Inside a triangular rubber track, this piece joins the heel idler to the tip idler, 287.5 mm away. Take the heel's axle as datum, x towards the tip, and the track's middle plane. The heel's two 6202 bearings (35 x 11 mm) end 14 mm either side of that plane. A drive arm lies 26 mm from it, on either side, since half the struts are fitted turned over; its two M8 screws and two 10 mm dowels stand 16 and 34 mm either side of a point 66.6 mm from the heel, at 105° from x, in a row square to the line from the heel.

The tip's carrier has a tongue 30 mm wide, from x = 140, with its underside 2 mm below the plane. It slides 6 mm each way, pushed at an ear 33 mm to the side where the foot is, and is then clamped through two slots for M8 screws, on the axis at x = 160 and 200. The belt pulls it inward with 1.5 kN; the tip bears 1.2 kN. The belt's lugs pass 40 mm outside the axle line. Mud; 120 a year.

The strut has to fit either hand and let the track be tensioned. I mill it from 6061-T6 plate in three set-ups, bore the bearing seats and anodise it black.

The foot is 52 mm thick, so it meets the drive arm on whichever side that lies. Its screw holes are tapped from both faces and its dowel holes go through: one piece serves all corners. The beam is 30 mm thick and 44 wide. A channel 30.2 mm wide guides the tongue, with two M8 threads to clamp it, and a 14 mm lug beside it holds the jack screw that pushes the ear.

Pockets lighten the beam. The long one near the heel is 28 mm wide, which leaves walls of 8 mm. Beside it, 84 mm from the heel's axle, 1.2 kN at the tip gives about 244 N m on 7,400 mm³, or 33 MPa. Sideways the same section has 2,400 mm³, so a knock of 1.2 kN across the tip adds 102 MPa: about 135 MPa in all, against the 240 MPa at which this plate may yield. Walls of 4 mm would leave only 1,200 mm³ sideways; the sum would be about 250 MPa, and the strut would bend. The beam is weakest at the channel's inner end, 137 mm from the axle, where a pocket lies under the floor: the same two loads give 181 N m each, on 6,100 and 1,650 mm³, or about 140 MPa together. At the heel each bearing seats 11 mm deep against a 6 mm shoulder.

The model, in CadQuery:

```python
"""Flipper strut. Along x from the heel's axle towards the tip's; its foot lies on the flipper arm, and the tensioner slides in its channel."""

import math
import cadquery as cq

PITCH = {3: 0.5, 4: 0.7, 5: 0.8, 6: 1.0, 8: 1.25, 10: 1.5, 12: 1.75}
LEAD_IN = 0.5
TIGHT = -0.02
WARM_TIGHT = -0.025
IDLER_R = 48
HEEL = (200, -75)
TIP = (367, 159)
IDLER_SPAN = 28
IDLER_COLLAR = 6
STRUT_THICK, STRUT_BEAM, STRUT_BOSS, STRUT_HALF, STRUT_END, FOOT_REACH = 52, 30, 20, 22, 217, 147
TONGUE_END, TONGUE_HALF, TONGUE_FLOOR, TAKE_UP = 140, 15, -2, 6  # the tensioner's slide, and its travel each way
HEEL_ANGLE = math.degrees(math.atan2(HEEL[1], HEEL[0]))
STRUT_ANGLE = math.degrees(math.atan2(TIP[1] - HEEL[1], TIP[0] - HEEL[0]))


def polar(radius, angle, centre=(0, 0)):
    return centre[0] + radius * math.cos(math.radians(angle)), centre[1] + radius * math.sin(math.radians(angle))


def turned(point, angle, centre=(0, 0)):
    """A point given along and across a line that leaves centre at this angle."""
    return polar(point[1], angle + 90, polar(point[0], angle, centre))


def tangent_normal(a, b):
    """The angle of the outward normal of the line that runs anticlockwise from circle a to circle b."""
    return math.degrees(math.atan2(b[1] - a[1], b[0] - a[0]) - math.asin((b[2] - a[2]) / math.dist(a[:2], b[:2]))) - 90


def wrap(circles, low, high):
    """The slab inside a line drawn anticlockwise round circles (x, y, radius); a negative radius is an inside corner."""
    normals = [tangent_normal(a, b) for a, b in zip(circles, circles[1:] + circles[:1])]
    x, y, r = circles[0]
    line = cq.Workplane("XY", origin=(0, 0, low)).moveTo(*polar(r, normals[-1], (x, y)))
    for k, (x, y, r) in enumerate(circles):
        before, after, (nx, ny, nr) = normals[k - 1], normals[k], circles[(k + 1) % len(circles)]
        sweep = (after - before) % 360 if r > 0 else -((before - after) % 360)
        line = line.threePointArc(polar(r, before + sweep / 2, (x, y)), polar(r, after, (x, y)))
        line = line.lineTo(*polar(nr, after, (nx, ny)))
    return line.close().extrude(high - low)


def panel(x0, x1, half_width, low, high, radius):
    """A slab with rounded corners, centred across the strut."""
    return (
        cq.Workplane("XY", origin=((x0 + x1) / 2, 0, low))
        .rect(x1 - x0, 2 * half_width)
        .extrude(high - low)
        .edges("|Z")
        .fillet(radius)
    )


def foot(points):
    return [turned((x - math.hypot(*HEEL), y), HEEL_ANGLE - STRUT_ANGLE) for x, y in points]


def collar(side, reach):
    return [(lug - 7 - (reach < 30), side * (STRUT_HALF + 7), -7), (lug + 3, side * reach, 3), (STRUT_END - 3, side * reach, 3)]


FOOT_SCREWS = [(FOOT_REACH, y) for y in (-16, 16)]
BACK_POCKETS = [(128, 22), (170, 20)]  # start and length
HEEL_POCKETS = [[(-28, 19, 7), (0, 0, -25), (28, 18, 7), (52, 32, 7), (38, 55, 7), (-36, 36, 7)],
                [(32, -7, 7), (116, -7, 7), (116, 7, 7), (62, 7, 7), (33, -4, 7)]]  # walls of 8 beside it take a knock across the tip
FOOT_DOWELS = [(FOOT_REACH, y) for y in (-34, 34)]
CLAMP_POINTS = [(160, 0), (200, 0)]
JACK_AT = (33, 6)

half, beam, boss, lug = STRUT_THICK / 2, STRUT_BEAM / 2, STRUT_BOSS / 2, STRUT_END - 14
low, high = foot([FOOT_DOWELS[0], (FOOT_REACH, 48)])

# The beam and its foot
strut = wrap(
    [(*low, 12), (0, 0, 30), (70, -STRUT_HALF - 30, -30),
     *collar(-1, STRUT_HALF + 5), *collar(1, JACK_AT[0] + 6)[::-1],
     (84, STRUT_HALF + 16, -16), (*high, 12)],
    -beam, beam,
).union(wrap([(*low, 12), (*high, 12)], -half, half))

# Room for the idlers
idler_room = cq.Workplane("XY", origin=(0, 0, boss)).circle(IDLER_R + 3).extrude(beam - boss)
strut = strut.cut(idler_room).cut(idler_room.mirror("XY"))

# Pockets, and the tensioner's channel
for pocket in HEEL_POCKETS:
    strut = strut.cut(wrap(pocket, 1.5, beam)).cut(wrap(pocket, -beam, -1.5))
for start, length in BACK_POCKETS:
    strut = strut.cut(panel(start, start + length, STRUT_HALF - 4, -beam, TONGUE_FLOOR - 3, 7))
strut = strut.cut(panel(TONGUE_END - TAKE_UP - 4, STRUT_END + 10, TONGUE_HALF + 0.1, TONGUE_FLOOR, beam, 7))

# Two 6202, one from each side against a shoulder; the idlers clamp their inner rings on the axle's collar.
hub = cq.Workplane("XY", origin=(0, 0, -IDLER_SPAN / 2)).circle(22).extrude(IDLER_SPAN)
seat_r, face, shoulder = (35 + WARM_TIGHT) / 2, IDLER_SPAN / 2, IDLER_COLLAR / 2
idler_seats = (
    cq.Workplane("XZ")
    .polyline([
        (0, -face), (seat_r + LEAD_IN, -face), (seat_r, LEAD_IN - face), (seat_r, -shoulder), (31 / 2, -shoulder),
        (31 / 2, shoulder), (seat_r, shoulder), (seat_r, face - LEAD_IN), (seat_r + LEAD_IN, face), (0, face),
    ])
    .close()
    .revolve(360, (0, 0, 0), (0, 1, 0))
)
strut = strut.union(hub).cut(idler_seats)

# Holes for the clamp screws and the jack
clamp_holes = cq.Workplane("XY", origin=(0, 0, -beam)).pushPoints(CLAMP_POINTS).circle(4).extrude(beam + TONGUE_FLOOR)
jack_hole = cq.Workplane("YZ", origin=(lug, 0, 0)).center(*JACK_AT).circle(4).extrude(14)
strut = strut.cut(clamp_holes).cut(jack_hole)

# Blind M8 threads in both sides of the foot, with the tap drill's hole under them
thread, core = 19.5 + 2 * PITCH[8], round(8 - PITCH[8], 1)
for diameter, depth in [(8, thread), (core, thread + 2 * PITCH[8])]:
    screws = cq.Workplane("XY", origin=(0, 0, half)).pushPoints(foot(FOOT_SCREWS)).circle(diameter / 2).extrude(-depth)
    strut = strut.cut(screws).cut(screws.mirror("XY"))

dowels = cq.Workplane("XY", origin=(0, 0, -half)).pushPoints(foot(FOOT_DOWELS)).circle((10 + TIGHT) / 2).extrude(STRUT_THICK)
result = strut.cut(dowels)
```
